One plain bearing is to serve four places in a hand-driven honey extractor: two on the crank shaft and two on the upright spindle.

All shafts are 10 mm stainless. All seats are 12 mm bores in stainless; three go through 6 mm plate and one is a blind counterbore 6.5 mm deep. A gear's end face runs against two of the bearings, and its position is set from them: the thrust face has to stand 2 mm proud of the seat's mouth. The gear on the crank shaft is acetal, the one on the spindle nylon.

Peak loads are 260 N across the shaft and 55 N of thrust. The spindle reaches 300 rpm. Grease is unwelcome, because honey runs below, and the parts are washed in water at 60 °C. Shafts are drawn out and fed back in at every wash, often blind. The bearing itself stays in its seat. Four per machine, 12,000 a year.

Water and no grease point to acetal: it slides dry on steel and swells far less than nylon, so the bore keeps its play. Plain acetal won't do, though: the crank shaft's gear is acetal too, and the two would wear each other fast where they rub dry at the flange. So the bush is moulded in a food-grade acetal with about 20% PTFE, which rubs off onto the gear's face as a thin film and lets the two run dry. Only one bush in four meets the acetal gear, but all four are of this grade, so that none can end up in the wrong seat. With one shape for all four places, one mould does.

The sleeve is 6 mm long to suit the plate and 12.1 mm across, 0.1 mm tight in its seat. Its first millimetre tapers from 11.5 mm to start the press fit. The bore is 10.2 mm. At 260 N over about 7 mm of bore the pressure is 260 / (10 x 7) = 3.7 MPa.

An 18 mm flange, 2 mm thick, stops the bush at the right depth and is the thrust face. At 55 N it sees about 0.4 MPa. The bore's mouth opens to 12.2 mm over the flange's outer millimetre, which guides a shaft in by feel at the two places where it enters from that side. The mould parts at the flange's face.

The model, in FreeCAD:

```python
"""Bush, of food-grade acetal with 20% PTFE. Pressed in up to its flange, which takes the thrust; the mouth leads the shaft in."""

import FreeCAD as App
import Part
from FreeCAD import Vector

BAR_T = 6
BUSH_BORE, BUSH_SEAT, BUSH_TIGHT, BUSH_FLANGE_D, BUSH_FLANGE, BUSH_MOUTH = 10.2, 12, 0.1, 18, 2, 1


def turned(points):
    """Revolves the outline (r, z) about z."""
    outline = Part.makePolygon([Vector(r, 0, z) for r, z in points + points[:1]])
    return Part.Face(outline).revolve(Vector(0, 0, 0), Vector(0, 0, 1), 360)


bore, seat, flange = BUSH_BORE / 2, (BUSH_SEAT + BUSH_TIGHT) / 2, BUSH_FLANGE_D / 2
bush = turned([(bore, -BAR_T), (seat - 0.3, -BAR_T), (seat, 1 - BAR_T), (seat, 0), (flange, 0), (flange, BUSH_FLANGE),
               (bore + BUSH_MOUTH, BUSH_FLANGE), (bore + 0.06, BUSH_FLANGE - BUSH_MOUTH)])

result = bush
Part.show(result)
```
